A hobby servo needs a see-through cover for its underside, and our repair bench must get it off again. Datum: output axis x 0, base z 0, all in mm.

The case above ends at z 4.7, 20.18×8.68, centred at x 5.75, with 0.79 peg seats at x −3 and 14.5, y ±3. Its two straps, 2.5×1.05 and flush with the sides, hang at x 8.3 to z 1.35, with 1.2 square eyes from z 2.45.

Support a 6.3 wide, 0.8 thick circuit board, underside z 3.9, from x −3.15 to 8.7, and keep it off the 6 mm motor at x 11.88, which ends at z 1.2. The board's two corners at the output end are notched to a radius of 0.95 about x −3, y ±3. Three 0.9 cores side by side leave at the output end. The case's tongue comes down on them to z 1.75; it is 2.8 wide outside and flares 30° a side inward. People will tug on that lead. Quantity: 500,000 a year.

This is a shallow tray, injection moulded in clear polycarbonate with 1.05 mm walls and floor. The motor's end then clears the floor by 0.15 mm.

The straps have to lie flush, and with their play they use up the whole wall. So the wall steps in behind them, 0.95 mm thick. Each slot holds a ramped catch 0.45 mm high, and runs 0.3 mm past the strap's tip so that a blade can lift it.

The same blocks carry the board at the motor end, and rise half its thickness there to stop it short of the motor. Two smaller ledges carry its other end, all 0.1 mm below the board.

The lead's slot is 2.9 mm wide outside and flares inward like the tongue, so a pull on the lead wedges the tongue tighter. The cores lie on the floor, with 0.7 mm of height for 0.9 mm of lead. Four pegs 1.2 mm long locate the cover.

The part in build123d (millimetres):

```python
"""Bottom cover."""

import math
from build123d import *

LENGTH = 20.0  # at the upper seam
WIDTH = 8.5
CORNER_R = 1.0
INSIDE_R = 0.3
EDGE_R = 0.2
WALL = 1.05  # the shop fills polycarbonate from 1 mm; a little less in the small patches behind the hasps
DRAFT = 0.6
LEAD_IN = 0.15
PLAY = 0.1
MID_X = (LENGTH - WIDTH) / 2
LOWER_SEAM = 4.7
UPPER_SEAM = 13.3
PEG_INSET = 1.25
PEGS = [(MID_X + i * (LENGTH / 2 - PEG_INSET), j * (WIDTH / 2 - PEG_INSET)) for i in (-1, 1) for j in (-1, 1)]
PEG_D = 0.8
PEG_L = 1.2
COVER_COLUMN_D = 1.6
HASP_W = 2.5
EYE_W = 1.2
HASP_BAR = 1.1
LOWER_HASP_X, LOWER_HASP_L, BED_FLOOR, BED_SIDE = 8.3, 3.35, 0.95, 0.8  # the bottom cover's wall steps in behind them
CATCH, CATCH_LAND, CATCH_RAMP, CATCH_PLAY = 0.45, 0.15, 0.7, 0.02
HASP_PLAY = 0.05
BLADE_GAP = 0.3
SLOT_W = 2.9
SLOT_FLARE = 30
LEDGE_X = -1.0
RIB_Y = 3.3
RIB_W = 0.9
RIB_DEPTH = 1.1
STAGES = [
    (0.2, 3.7, (8, 0.4, 1.06), (29, -0.4, 3.08)),
    (0.2, 3.9, (8, 0.4, 1.06), (31, -0.4, 3.28)),
    (0.25, 4.2, (8, 0.4, 1.33), (25, -0.09, 3.42)),
    (0.25, 4.2, (11, 0.35, 1.71), (22, -0.04, 3.03)),
    (0.275, 4.2, (9, 0.35, 1.6), (21, -0.07, 3.2)),
]
CENTRE_PLAY = 0.02  # teeth, bores, pilots, pin seats and pegs need precision moulds, good to 0.01
DAMP_PLAY = 0.02  # more in the first mesh, whose two nylon gears swell in room air
CENTRES = [centres + CENTRE_PLAY for _, centres, _, _ in STAGES]
PIN_B_X = CENTRES[2]
PIN_A_X = PIN_B_X + CENTRES[1]
MOTOR_X = PIN_A_X + CENTRES[0] + DAMP_PLAY
MOTOR_D = 6.0
BOARD_T = 0.8
BOARD_X1 = 8.7
BOARD_Z = LOWER_SEAM - BOARD_T
SLOPE = math.tan(math.radians(DRAFT))
SWELL = (UPPER_SEAM - LOWER_SEAM) * SLOPE  # the draft makes the case widest at the lower seam
SIDE = WIDTH / 2 + SWELL
LOWER_HASPS = (LOWER_HASP_X, SIDE, LOWER_SEAM, LOWER_HASP_L)


def level(z):
    return Plane.XY.offset(z)


def case_outline(z, grow, radius):
    """The case's rounded rectangle at height z, grown by so much a side."""
    with BuildSketch(level(z)) as outline:
        with Locations((MID_X, 0)):
            RectangleRounded(LENGTH + 2 * grow, WIDTH + 2 * grow, radius)
    return outline.sketch


def discs(z, d, places):
    with BuildSketch(level(z)) as circles:
        with Locations(*places):
            Circle(d / 2)
    return circles.sketch


def pads(z, length, width, places):
    with BuildSketch(level(z)) as rectangles:
        with Locations(*places):
            Rectangle(length, width)
    return rectangles.sketch


def slot_outline(z, depth, play):
    """The lead's slot, so deep from the outside of the end wall, less so much play a side."""
    outer = SLOT_W / 2 - play
    inner = outer + depth * math.tan(math.radians(SLOT_FLARE))
    with BuildSketch(level(z)) as outline:
        Polygon((-SIDE, -outer), (depth - SIDE, -inner), (depth - SIDE, inner), (-SIDE, outer), align=None)
    return outline.sketch


def bottom_cover_skin():
    with BuildPart() as skin:
        extrude(case_outline(LOWER_SEAM, SWELL, CORNER_R + SWELL), amount=-LOWER_SEAM, taper=DRAFT)
        fillet(skin.edges().group_by(Axis.Z)[0], EDGE_R)
    return skin.part


def room(z, grow, depth):
    """The hollow of a case part from its rim at z, with a rounded floor."""
    with BuildPart() as hollow:
        extrude(case_outline(z, grow - WALL, INSIDE_R), amount=depth, taper=DRAFT)
        fillet(hollow.edges().group_by(Axis.Z)[-1 if depth > 0 else 0], EDGE_R)
    return hollow.part


def pegs(z, way):
    """A cover's four pegs, from its rim at z."""
    with BuildPart() as pins:
        extrude(discs(z, PEG_D, PEGS), amount=way * PEG_L)
        chamfer(pins.edges().group_by(Axis.Z)[-1 if way > 0 else 0], LEAD_IN)
    return pins.part


def hasp_bed(x, side, seam, length):
    """The slot for a hasp in the +Y wall; a ramped catch stands in it."""
    floor, catch = side - WALL - HASP_PLAY, seam - length + HASP_BAR + CATCH_PLAY
    with BuildPart() as bed:
        with Locations((x, floor, seam)):
            Box(HASP_W + 2 * PLAY, 2 * WALL, length + BLADE_GAP, align=(Align.CENTER, Align.MIN, Align.MAX))
        with BuildSketch(Plane.YZ.offset(x)):
            Polygon((floor, catch), (floor + CATCH, catch), (floor + CATCH, catch + CATCH_LAND), (floor, catch + CATCH_LAND + CATCH_RAMP), align=None)
        extrude(amount=EYE_W / 2 - HASP_PLAY, both=True, mode=Mode.SUBTRACT)
    return bed.part


def hasp_beds(*place):
    with BuildPart() as beds:
        add(hasp_bed(*place))
        mirror(about=Plane.XZ)
    return beds.part


depth = LOWER_SEAM - WALL
with BuildPart() as cover:
    add(bottom_cover_skin())
    add(room(LOWER_SEAM, SWELL, -depth), mode=Mode.SUBTRACT)
    # Corner columns with the pegs that locate it on the middle case
    extrude(discs(WALL, COVER_COLUMN_D, PEGS), amount=depth, taper=DRAFT)
    add(pegs(LOWER_SEAM, 1))
    # Ledges under the board; those at the motor end back the hasps' beds, and rise as stops for the board's end
    extrude(pads(WALL, RIB_W, RIB_DEPTH, [(LEDGE_X, j * RIB_Y) for j in (-1, 1)]), amount=BOARD_Z - PLAY - WALL, taper=DRAFT)
    bed_floor, bed_end = SIDE - WALL - HASP_PLAY, LOWER_HASP_X + HASP_W / 2 + PLAY + BED_SIDE
    for x, top in ((2 * LOWER_HASP_X - bed_end, BOARD_Z - PLAY), (BOARD_X1 + PLAY, BOARD_Z + BOARD_T / 2)):
        extrude(pads(top, bed_end - x, 2 * BED_FLOOR, [((x + bed_end) / 2, j * bed_floor) for j in (-1, 1)]), amount=WALL - top, taper=-DRAFT)
    # Room for the motor's end
    extrude(discs(WALL, MOTOR_D + 2 * PLAY, [(MOTOR_X, 0)]), amount=depth, taper=-DRAFT, mode=Mode.SUBTRACT)
    # Slot for the lead, and beds for the middle case's hasps
    extrude(slot_outline(WALL, WALL + PLAY, 0), amount=depth, taper=-DRAFT, mode=Mode.SUBTRACT)
    add(hasp_beds(*LOWER_HASPS), mode=Mode.SUBTRACT)

result = cover.part
```
